- This part is the pressure vessel of an upright hydraulic jack. It joins the base to the top cap and stands in the oil of the reservoir around it.
- Base and cap each have an M65 x 2 female thread ending at a flat seat. The seats face each other 506 mm apart. A copper ring, 56 x 62 x 1.5 mm, lies on each.
- From each seat, the female thread runs from 5.5 mm to 24 mm in the base, and to 22 mm in the cap.
- A stop collar 54.6 mm in diameter slides inside over 456 mm and needs about 0.4 mm of play. The ram's seal sits in the cap and never touches this part.
- Pressure: up to 115 bar. When the collar meets the cap, the oil tries to lift the cap off with up to 27 kN.
- Yearly need: 1,500.

Nothing seals on the bore, so it need not be honed. I take drawn S355 tube, 65 x 55 mm, and leave the bore as drawn; the collar's 0.4 mm of play allows for that.

The length is 506 less two 1.5 mm rings: 503 mm. Both ends are faced square, because they press on the copper rings and make the seal.

Each end is threaded M65 x 2 for 24 mm, so the male thread runs past the end of each female one. The weakest place is the thread root, about 62.5 mm across, where 3.8 mm of wall is left. Hoop stress there is 11.5 x 27.5 / 3.8 = 83 MPa, and the 27 kN pull adds about 39 MPa along the tube, both low for S355.

A 1.3 mm chamfer on each outer rim starts the thread. The tube lives in oil, so it gets no coating that could flake into the valves.

CAD program (FreeCAD, mm):

```python
"""Cylinder."""

import FreeCAD as App
import Part
from FreeCAD import Vector

BLOCK_TOP = 140
CYLINDER_SEAT = 26
CYLINDER_D = 65
CYLINDER_BORE = 55
CYLINDER_RING = 1.5
CAP_Z = 620
FLOOR_Z = BLOCK_TOP - CYLINDER_SEAT
CYLINDER_L = CAP_Z - FLOOR_Z - 2 * CYLINDER_RING

body = Part.makeCylinder(CYLINDER_D / 2, CYLINDER_L)
rims = [e for e in body.Edges if isinstance(e.Curve, Part.Circle)]
body = body.makeChamfer(1.3, rims)

result = body.cut(Part.makeCylinder(CYLINDER_BORE / 2, CYLINDER_L))
Part.show(result)
```
